Four AAA cells (at most 10.5 x 44.5) lie side by side in this case, under a toy's motor mount. Datum: x, y from the bay's middle, y rearward; z up from the rim. 50,000 a year.

- Mount: foot on z 0, screws at (±13.3, -34.1); heel on z 2, screw at (0, 28.7). Propeller: behind y 34. Pull: 106 N a front screw, 45 N the rear.
- Lid: 3 high on z 0, hollow to z 1.8 and open behind; screws at (±28, -1.2).
- Tray: floor at z -14.2, inside 49.5 wide, y -37 to 25.7, sides and back up to z -7, front and sides ahead of y -25 up to z 1.2; screws from below at (±11.8, ±18).
- Slide switch, 12.7 x 6.9 x 8, top at z 0, y -32; pins soldered from below.
- Contacts: 0.3 strip, three 22.2 wide, two 10.4, 2.4 tabs folded underneath, and beside the tab of each 10.4 one a 2.4 solder tag that hangs straight down; pips 11.8 apart, 1.0 off the end walls.

Screws: 2.3 x 7. A reversed cell must not connect.

Cells at a pitch of 11.8 need 45.9, so the bay is 46.4 wide, and 48.4 long to leave room for contacts and springs. Side walls and floor are 1.2 and the end walls, after draft, 1.1, in moulded ABS, which holds the screws without inserts.

Lips beside each contact stand 1.6 off the end wall. A flat cell end stops there, 0.6 short of the pip, while a plus button passes between them. Contacts drop into slots behind the lips; blades on the mould open the floor under them.

The mount's load enters through a shelf in front and a ledge behind. Both would bend as bare plates. Knees therefore run from the shelf back to the bay, and ribs stand under the ledge round its screw boss. The ledge ends at y 32, clear of the propeller. I estimate up to 41 MPa here, close to yield, to be tested.

The switch is pressed into a pocket with crush ribs, left open round its pins for the iron.

CAD program (CadQuery, mm):

```python
"""Battery case."""

import math
import cadquery as cq

DRAFT = 0.7  # degrees, on moulded walls over 3 high
SLOPE = math.tan(math.radians(DRAFT))
WALL = 1.5
PILOT = 1.8
BOSS_D = 4.6
CRUSH = 0.1
RELIEF = 0.1
CRUSH_W = 0.45
CELL_PITCH = 11.8
CELL_X = [(k - 1.5) * CELL_PITCH for k in range(4)]
CASE_W, CASE_L, CASE_T = 49, 50.8, 1.2
BAY_W, BAY_L, BAY_DEPTH = CASE_W - 2 * CASE_T - 0.2, CASE_L - 2 * CASE_T, 9  # takes four IEC LR03 cells
SHELF_Y, SHELF_T = -36.7, 1.4
APRON_DEPTH = 6.5  # the shelf's side webs, within the tray
CASE_FEET = [(x * CELL_PITCH, y) for x in (-1, 1) for y in (-18, 18)]
COLLAR_D, COLLAR_H = 4.2, 1  # round their screws' tips in the bay
LID_H = 3
LID_LUGS = [(-28, -1.2), (28, -1.2)]
BOSS_L = 6.2
BRIDGE_CONTACT_W = 22.2
END_CONTACT_W = 10.4
TAG_X = 2.4
TAG_W = 2.4
SLOT_T, LIP_T, LIP_W, LIP_H = 0.5, 1.1, 3.4, 7  # the contacts' slots; their lips keep a reversed cell off the pip
DIVIDER_T, DIVIDER_L, DIVIDER_H, BUTTRESS_L = 1.1, 26, 2.8, 3.8  # ribs between the cells
SWITCH_Y, SWITCH_L, SWITCH_W, SWITCH_H = -32, 12.7, 6.9, 8  # 3 A slide switch, below its lever
SWITCH_WALL, SWITCH_LEDGE, SWITCH_GRIP = 1.1, 0.9, 3  # its pocket is open round the pins, for the iron
TRAY_R = 3
TRAY_BOTTOM = -15.7
TRAY_FLOOR = TRAY_BOTTOM + WALL
FOOT_T = 2
FOOT_SCREWS = [(-13.3, -34.1), (13.3, -34.1)]
STAY_W = 12
HEEL_Y = 28.7
HEEL_Z = 2
HEEL_END = 32
HEEL_LEDGE = 28


def peg(d, height):
    """A drafted round, d across on z = 0, that narrows toward the given height above or below."""
    ends = (d / 2, d / 2 - SLOPE * abs(height))
    return cq.Solid.makeCone(*ends, abs(height), cq.Vector(0, 0, 0), cq.Vector(0, 0, height))


def turned(*profile):
    """A solid of revolution about z, from corners (r, z)."""
    return cq.Workplane("XZ").polyline(profile).close().revolve(360, (0, 0, 0), (0, 1, 0)).val()


def pilot(d, depth):
    """A drafted hole with a lead-in for a thread-forming screw, from z = 0 up or down to depth."""
    mouth = d / 2 + 0.04
    return turned((0, 0), (mouth + 0.3, 0), (mouth, math.copysign(0.3, depth)), (mouth - SLOPE * abs(depth), depth), (0, depth))


def placed(shape, places, z):
    """Copies of a shape at the given places, at height z."""
    return cq.Workplane().newObject([shape.moved(cq.Location((x, y, z))) for x, y in places])


def wedge(plane, left, right, base, top, length=400):
    """A long prism square to the plane, from left to right at its base, that narrows by the draft toward top."""
    lean = SLOPE * abs(top - base)
    corners = [(left, base), (right, base), (right - lean, top), (left + lean, top)]
    return cq.Workplane(plane).polyline(corners).close().extrude(length / 2, both=True)


def ribs(places, width, length, top, depth):
    """Drafted blocks, width by length at the top, that narrow downward."""
    return cq.Workplane(origin=(0, 0, top)).pushPoints(places).rect(width, length).extrude(-depth, taper=DRAFT)


def sunk(places, width, length, floor, height):
    """Drafted pockets, width by length at the floor, that widen upward."""
    spread = 2 * SLOPE * height
    return ribs(places, width + spread, length + spread, floor + height, height)


def box_outline(width, front, back, front_r, back_r):
    outline = (
        cq.Sketch()
        .rect(width, back - front)
        .vertices("<Y").fillet(front_r)
        .reset()
        .vertices(">Y").fillet(back_r)
        .reset()
    )
    return cq.Workplane(origin=(0, (front + back) / 2, 0)).placeSketch(outline)


def screw_lugs(places, d, root_x, root_w, depth):
    """Round screw lugs, each on a neck that spreads toward the wall at root_x."""
    lugs = placed(peg(d, -depth), places, 0)
    for x, y in places:
        root = math.copysign(root_x, x)
        corners = [(root, y - root_w / 2), (x, y - d * 0.35), (x, y + d * 0.35), (root, y + root_w / 2)]
        neck = cq.Workplane().polyline(corners if x > 0 else corners[::-1]).close().extrude(-depth, taper=DRAFT)
        lugs = lugs.add(neck)
    return lugs


BRIDGE_CONTACTS = [(-CELL_PITCH, 1), (0, -1), (CELL_PITCH, 1)]
END_CONTACTS = [(CELL_X[0], -1), (CELL_X[3], -1)]
CASE_PILOTS = [*[(x, y, 0) for x, y in LID_LUGS + FOOT_SCREWS], (0, HEEL_Y, HEEL_Z)]


def finger_holes():
    """Through the bay's floor, for the contacts' tabs and tags"""
    fingers = BRIDGE_CONTACTS + [(x + side * TAG_X, end) for x, end in END_CONTACTS for side in (-1, 1)]
    return (
        cq.Workplane(origin=(0, 0, -BAY_DEPTH))
        .pushPoints([(x, end * (BAY_L - 1) / 2) for x, end in fingers])
        .rect(TAG_W + 0.6, 1)
        .extrude(-CASE_T)
    )


def case_pockets():
    """What is sunk in from the top: the bay with its ribs and contact slots, and the switch's pocket"""
    pockets = sunk([(0, 0)], BAY_W, BAY_L, -BAY_DEPTH, BAY_DEPTH + LID_H)
    lips = (
        cq.Sketch()
        .rarray(CELL_PITCH, BAY_L, len(CELL_X) + 1, 2)  # a lip on each side of every pip
        .rect(LIP_W, 2 * (SLOT_T + LIP_T))
        .reset()
        .push([(x, end * ((BAY_L - BUTTRESS_L) / 2 - SLOT_T - 0.5)) for x, end in BRIDGE_CONTACTS])  # those before a bridge stand on a buttress
        .rect(DIVIDER_T, BUTTRESS_L)
        .reset()
        .clean()
    )
    pockets = pockets.cut(cq.Workplane(origin=(0, 0, -BAY_DEPTH)).placeSketch(lips).extrude(LIP_H, taper=DRAFT))
    dividers = (
        cq.Workplane(origin=(0, 0, -BAY_DEPTH))
        .rarray(CELL_PITCH, 1, 3, 1)
        .rect(DIVIDER_T, DIVIDER_L)
        .extrude(DIVIDER_H)
    )
    pockets = pockets.cut(dividers).cut(placed(peg(COLLAR_D, COLLAR_H), CASE_FEET, -BAY_DEPTH))
    for places, width in ((BRIDGE_CONTACTS, BRIDGE_CONTACT_W), (END_CONTACTS, END_CONTACT_W)):
        slots = [(x, end * (BAY_L - SLOT_T) / 2) for x, end in places]
        pockets = pockets.union(sunk(slots, width + 0.2, SLOT_T, -BAY_DEPTH, LIP_H))
    pockets = pockets.union(finger_holes())
    pockets = pockets.union(sunk([(0, SWITCH_Y)], SWITCH_L + RELIEF, SWITCH_W + RELIEF, -SWITCH_H, SWITCH_H))
    crush_ribs = (
        cq.Sketch()
        .push([(-SWITCH_L / 4, 0), (SWITCH_L / 4, 0)])
        .rect(CRUSH_W, SWITCH_W + 1)
        .reset()
        .rect(SWITCH_L + 1, CRUSH_W)
        .rect(SWITCH_L - CRUSH, SWITCH_W - CRUSH, mode="s")
        .clean()
    )
    switch_floor = cq.Workplane(origin=(0, SWITCH_Y, -SWITCH_H))
    pockets = pockets.cut(switch_floor.placeSketch(crush_ribs).extrude(SWITCH_GRIP))
    pockets = pockets.union(switch_floor.rect(SWITCH_L + 2 * WALL, SWITCH_W - 2 * SWITCH_LEDGE).extrude(-CASE_T))
    lead_in = cq.Workplane(origin=(0, SWITCH_Y, 0)).rect(SWITCH_L + 0.7, SWITCH_W + 0.5).extrude(-1.5, taper=12)
    return pockets.union(lead_in)


def heel_ledge():
    """The ledge behind the bay's rear wall on which the mount's heel stands"""
    front = CASE_L / 2 - 0.5
    half, end = HEEL_LEDGE / 2, HEEL_LEDGE / 2 - (HEEL_END - front)
    return (
        cq.Workplane(origin=(0, 0, HEEL_Z))
        .polyline([(-half, front), (half, front), (end, HEEL_END), (-end, HEEL_END)])
        .close()
        .extrude(-FOOT_T)
    )


def heel_boss():
    """Under the ledge, a boss for the heel's screw and a rib for each of its edges"""
    top, depth = HEEL_Z - 0.5, HEEL_Z - 0.5 + BOSS_L
    root = CASE_L / 2 - 0.5
    stay_l = HEEL_END - CASE_L / 2 - 0.5
    stays = [(side * (STAY_W - 1) / 2, root + stay_l / 2) for side in (-1, 1)]
    return (
        placed(peg(BOSS_D + 0.6, -depth), [(0, HEEL_Y)], top)
        .union(ribs([(0, (HEEL_Y + root) / 2)], WALL, HEEL_Y - root, top, depth))
        .union(ribs([(0, HEEL_Y)], STAY_W - 1, WALL, top, depth))
        .union(ribs(stays, WALL, stay_l, top, depth))
    )


bottom = -BAY_DEPTH - CASE_T


def knee(x, front, depth):
    root = 0.5 - CASE_L / 2
    side = (
        cq.Workplane("YZ")
        .polyline([(root, 0), (front, 0), (front + 0.1, -depth), (root, bottom + 0.2)])
        .close()
        .extrude(CASE_W / 2)
    )
    return side.intersect(wedge("XZ", x - CASE_T / 2 - 0.1, x + CASE_T / 2 + 0.1, 0, bottom))


# they carry the shelf, and the mount's screws in it, back to the bay
knees = (
    knee(FOOT_SCREWS[1][0], FOOT_SCREWS[1][1] + 1.5, BOSS_L - 0.2)
    .union(knee(CASE_W / 2 - CASE_T + 0.3, SHELF_Y + 2, APRON_DEPTH))
    .mirror("YZ", union=True)
)

case = box_outline(CASE_W, -CASE_L / 2, CASE_L / 2, 0.6, 0.6).extrude(bottom, taper=DRAFT)
case = case.union(box_outline(CASE_W, SHELF_Y, 1 - CASE_L / 2, TRAY_R - WALL, 0.2).extrude(-SHELF_T))
case = case.union(box_outline(CASE_W, BAY_L / 2, CASE_L / 2, 0.1, 0.6).extrude(LID_H))
case = case.cut(cq.Workplane(origin=(0, CASE_L / 2, HEEL_Z)).rect(HEEL_LEDGE, 3 * CASE_T).extrude(LID_H))
case = case.union(screw_lugs(LID_LUGS, BOSS_D + 0.4, CASE_W / 2 - 0.6, 4, BOSS_L))
case = case.union(heel_ledge()).union(heel_boss()).union(knees)
case = case.union(placed(peg(BOSS_D + 0.1, -BOSS_L), FOOT_SCREWS, 0))
case = case.union(placed(peg(BOSS_D + 0.1, TRAY_FLOOR - bottom), CASE_FEET, bottom))
switch_wall = cq.Sketch().rect(SWITCH_L + 2 * WALL, SWITCH_W + 2 * (SWITCH_WALL + RELIEF)).vertices().fillet(0.8).reset()
case = case.union(
    cq.Workplane(origin=(0, SWITCH_Y, 0)).placeSketch(switch_wall).extrude(-SWITCH_H - CASE_T, taper=DRAFT)
)
# the pocket is tied back to the bay
tie_l = 0.5 - CASE_L / 2 - SWITCH_Y
case = case.union(ribs([(side * SWITCH_L / 2, SWITCH_Y + tie_l / 2) for side in (-1, 1)], CASE_T, tie_l, 0, SWITCH_H))
case = case.cut(case_pockets())
for x, y, z in CASE_PILOTS:
    case = case.cut(placed(pilot(PILOT, -BOSS_L - z), [(x, y)], z))
case = case.cut(placed(pilot(PILOT, COLLAR_H - BAY_DEPTH - TRAY_FLOOR), CASE_FEET, TRAY_FLOOR))

result = case
```
